Rollers, 8 mm in diameter and 6 mm wide, arrive standing on their rims. One at a time must drop into a bracket. This part houses the mechanism. Datum: the first roller's stop, on the track's floor; x runs onward.

- The track ends at x = -11.
- A 16 mm square brass shuttle, centred at x = 4, carries the roller 25 mm toward -y, up to 0.35 mm off centre along x and 0.25 mm along y. At rest it spans y = -12 to 33.
- Its cylinder has an M10 nose, 8 mm long, its shoulder at y = 46, z = 7.4.
- The bracket waits below (0, -25), its top at z = -7.
- A post carries the part at z = -4.5: M6 at (60, ±12), 5 mm dowels at (60, ±25).
- A lid closes the top at z = 15.5 with two M5 at (21, ±32).
- A sensor looks down through the stop.
- 20 a year.

The shuttle rubs here on every cycle, so the housing is harder than the brass: C45 flat bar, milled and blackened. It is 80 x 94 x 20 mm, long enough to reach from the track to the post.

A channel 16.1 mm wide guides the shuttle with 0.1 mm of play, over a 3.9 mm floor. The inlet narrows from 8.5 to 6.5 mm, so a roller slightly off line still enters.

At (0, -25) a 9 x 7 mm shaft goes through the floor. It has 0.5 mm round the roller on every side. That is twice what the shuttle can be off along y, and 0.15 mm more than it can be off along x, where its pocket is 0.3 mm longer than the roller and the channel's play adds 0.05 mm. Its corners are drilled out to 3.2 mm, because a milled radius would catch the roller's square edges, and its top has a lead-in. The underside ends 2.5 mm above the bracket, so the roller is guided almost all the way down.

A 3 mm hole under the stop lets the sensor's beam through when no roller is there.

The part in OpenSCAD (millimetres):

```openscad
// Escapement. z = 0 is its underside, 4.5 below the track's floor; x and y are counted from the first roller's stop.

$fn = 96;
eps = 0.01;

PITCH_M5 = 0.8;
CLEAR_M6 = 6.6;
LEAD_IN = 0.8;  // chamfer of every seat and spigot
TIGHT = 0.02;  // what a dowel is pressed by

ROLLER_D = 8;
ROLLER_W = 6;
LANE_PLAY = 1;
FLARE = 10;
ESCAPE_WALL = 10;
ROLLERS_WIDE = ROLLER_W + LANE_PLAY / 2;
SIGHT = 3;  // a hole under each part sensor lets its beam through when no part is there
PEG = 5;

// A cylinder of bore 10 with a spring return
RAM_NOSE = 8;
RAM_STROKE = 25;

ESCAPE_T = 20;
ESCAPE_BAR = 80;
ESCAPE_Y = [-48, 46];
SHUTTLE = 16;
SHUTTLE_Y = [-12, 33];
SHUTTLE_PLAY = 0.1;
SHUTTLE_LIP = 1;
DROP = [0, -RAM_STROKE];
DROP_SHAFT = [ROLLER_D + LANE_PLAY, ROLLER_W + LANE_PLAY];
DROP_RELIEF = 3.2;  // its corners are drilled out, so it takes a roller that is 0.5 off; the shuttle leaves it up to 0.35 off along x and 0.25 along y
DROP_CORNERS = corners(DROP_SHAFT[0] - 0.7 * DROP_RELIEF, DROP_SHAFT[1] - 0.7 * DROP_RELIEF, DROP[0], DROP[1]);
DROP_LEAD = [3, 0.6];  // the lead-in under the roller's rim: its straight length, and how far inside the wall its cone has its point
ESCAPE_FLOOR = ESCAPE_T - SHUTTLE - SHUTTLE_PLAY;
ESCAPE_FACE = [(SHUTTLE - ROLLER_D) / 2, ESCAPE_Y[1], ESCAPE_FLOOR + SHUTTLE / 2];
ESCAPE_POST_X = 60;
ESCAPE_LID_SCREWS = [[21, -32], [21, 32]];
ESCAPE_SCREWS = [[ESCAPE_POST_X, -12], [ESCAPE_POST_X, 12]];
ESCAPE_DOWELS = [[ESCAPE_POST_X, -25], [ESCAPE_POST_X, 25]];

function corners(dx, dy, x = 0, y = 0) =
    [for (s = [[-1, -1], [1, -1], [1, 1], [-1, 1]]) [x + s[0] * dx / 2, y + s[1] * dy / 2]];

// A hole that goes down from z = 0
module hole(d, depth) {
    translate([0, 0, -depth]) cylinder(d = d, h = depth + eps);
}

// A blind thread has its core drilled three pitches deeper.
module blind_tap(d, depth, pitch) {
    hole(d, depth);
    hole(d - pitch, depth + 3 * pitch);
}

// A rectangle with round corners
module panel(x0, x1, y0, y1, radius = 2) {
    offset(r = radius) offset(delta = -radius)
        translate([x0, y0]) square([x1 - x0, y1 - y0]);
}

// A groove along x, seen from above; its mouth is wider by so much on each side.
module flared(start, end, wide, mouth) {
    neck = start + mouth / tan(FLARE);
    polygon([
        [start - eps, -wide / 2 - mouth], [start, -wide / 2 - mouth], [neck, -wide / 2], [end, -wide / 2],
        [end, wide / 2], [neck, wide / 2], [start, wide / 2 + mouth], [start - eps, wide / 2 + mouth]
    ]);
}

module shuttle_channel() {
    x = ESCAPE_FACE[0];
    half = (SHUTTLE + SHUTTLE_PLAY) / 2;
    panel(x - half, x + half, SHUTTLE_Y[0] - RAM_STROKE - 4, SHUTTLE_Y[1] + 4, 3.2);
}

module drop_shaft() {
    long = DROP_SHAFT[0];
    wide = DROP_SHAFT[1];
    panel(-long / 2, long / 2, DROP[1] - wide / 2, DROP[1] + wide / 2, DROP_RELIEF / 2);
}

module drop_lead() {
    r = LEAD_IN + DROP_LEAD[1];
    deep = LEAD_IN + 0.2;
    hull()
        for (p = corners(DROP_LEAD[0], DROP_SHAFT[1] - 2 * DROP_LEAD[1], DROP[0], DROP[1]))
            translate([p[0], p[1], ESCAPE_FLOOR - deep])
                cylinder(r1 = r - deep, r2 = r + eps, h = deep + eps);
}

module escape_holes() {
    translate([0, 0, ESCAPE_T]) {
        for (p = ESCAPE_SCREWS) translate(p) hole(CLEAR_M6, ESCAPE_T + eps);
        for (p = ESCAPE_DOWELS) translate(p) hole(PEG - TIGHT, ESCAPE_T + eps);
        for (p = ESCAPE_LID_SCREWS) translate(p) blind_tap(5, 12, PITCH_M5);
    }
    translate([0, 0, -eps]) cylinder(d = SIGHT, h = ESCAPE_FLOOR + 2 * eps);
    for (p = DROP_CORNERS)
        translate([p[0], p[1], -eps]) cylinder(d = DROP_RELIEF, h = ESCAPE_FLOOR + 0.3 + eps);
    translate(ESCAPE_FACE) rotate([-90, 0, 0]) hole(10, RAM_NOSE + 2);
}

module housing() {
    difference() {
        translate([-ESCAPE_WALL, ESCAPE_Y[0], 0])
            cube([ESCAPE_BAR, ESCAPE_Y[1] - ESCAPE_Y[0], ESCAPE_T]);
        translate([0, 0, ESCAPE_FLOOR]) linear_extrude(ESCAPE_T) {
            shuttle_channel();
            flared(-ESCAPE_WALL, 0, ROLLERS_WIDE, SHUTTLE_LIP);
        }
        translate([0, 0, -eps]) linear_extrude(ESCAPE_FLOOR + 0.3 + eps) drop_shaft();
        drop_lead();
        escape_holes();
    }
}

housing();
```
